A suction cup for lifting smooth, slightly oily flat parts of up to 0.3 kg, at -60 kPa with a safety factor of four. The smallest part has a flat 22 mm across, and parts may lie a little tilted in their tray.

The cup snaps onto a metal barb. From the shoulder where its foot rests, the barb has a neck 5.5 mm across and 2.5 mm long. It then widens to 7 mm for 0.5 mm, and tapers to 4.7 mm at 5 mm. Vacuum comes through a 1.6 mm hole in the middle. A metal ring, 10.2 mm bore and 3 mm high, is pushed over the foot from the shoulder's side to lock it.

Height up to 15 mm. Indoor air, 5 to 50 °C, 6,000 a year before spares. Operators change it by hand.

The oil film decides for NBR, pressed in a closed mould whose cavity forms dish and lip, so that no flash crosses the sealing face.

Four times 3 N is 12 N. The lip is 18 mm across and seals from an inner edge of 16.8 mm: π/4 x 16.8² x 0.06 = 13.3 N. It still fits the 22 mm flat.

The cone thins from about 1.9 mm at its root to 0.8 mm near the lip, so the lip settles first. Under the cone a groove narrows the body to 8 mm and lets the cone tilt with the part.

The socket follows the barb, but is 5 mm at the neck, 0.5 mm under size, to seal. The foot is 10.7 mm where the 10.2 mm ring sits, so the ring squeezes it onto the neck. Above the ring it steps out to 11 mm. A 2.5 mm throat leads to the dish, and the whole cup is 12 mm high.

The model, in CadQuery:

```python
"""Suction pad."""

import cadquery as cq

LEAD = 0.3  # chamfers at the foot's rim and the socket's mouth; fillets in the groove and on the lip's outer edge
NECK_D, NECK_L = 5.5, 2.5
BARB_D, BARB_LAND, BARB_L, BARB_TIP_D = 7, 0.5, 2.5, 4.7
PAD_H, LIP_D = 12, 18
LIP_H, LIP_FLAT = 0.6, 0.6  # the lip is thick enough to fill
FOOT_D, FOOT_H, FOOT_R = 11, 6.2, 0.5
WAIST_D, ROOT_D, ROOT_Z = 8, 9.5, 7  # the groove under the cone lets it tilt
DISH_D, DISH_Z, THROAT_D = 6, 8, 2.5
PAD_SQUEEZE = 0.5  # on the neck and in the ring
RING_H = 3
RING_BORE = 10.2


def corners_at(first, *others):
    """Selector for the corners of a sketch that lie at these (radius, height) points."""
    selector = cq.selectors.NearestToPointSelector((*first, 0))
    for point in others:
        selector = selector + cq.selectors.NearestToPointSelector((*point, 0))
    return selector


def barb(neck_d):
    """Half the section of the metal barb and its neck, from the shoulder at z = 0 upward."""
    return [(neck_d / 2, 0), (neck_d / 2, NECK_L), (BARB_D / 2, NECK_L), (BARB_D / 2, NECK_L + BARB_LAND), (BARB_TIP_D / 2, NECK_L + BARB_L)]


seat = (RING_BORE + PAD_SQUEEZE) / 2
socket = [*barb(NECK_D - PAD_SQUEEZE), (THROAT_D / 2, NECK_L + BARB_L)]
half = (
    cq.Sketch()
    .polygon([
        (seat, 0), (seat, RING_H), (FOOT_D / 2, RING_H), (FOOT_D / 2, FOOT_H), (WAIST_D / 2, FOOT_H),
        (WAIST_D / 2, ROOT_Z), (ROOT_D / 2, ROOT_Z), (LIP_D / 2, PAD_H - LIP_H), (LIP_D / 2, PAD_H), (LIP_D / 2 - LIP_FLAT, PAD_H),
        (DISH_D / 2, DISH_Z), (THROAT_D / 2, DISH_Z), *reversed(socket), (seat, 0),
    ])
    .vertices(corners_at((FOOT_D / 2, FOOT_H), (DISH_D / 2, DISH_Z), (THROAT_D / 2, DISH_Z)))
    .fillet(FOOT_R)
    .reset()
    .vertices(corners_at((WAIST_D / 2, FOOT_H), (WAIST_D / 2, ROOT_Z), (LIP_D / 2, PAD_H)))
    .fillet(LEAD)
    .reset()
    .vertices(corners_at((seat, 0), socket[0]))
    .chamfer(LEAD)
    .reset()
)
pad = cq.Workplane("XZ").placeSketch(half).revolve(360, (0, 0, 0), (0, 1, 0))

result = pad
```
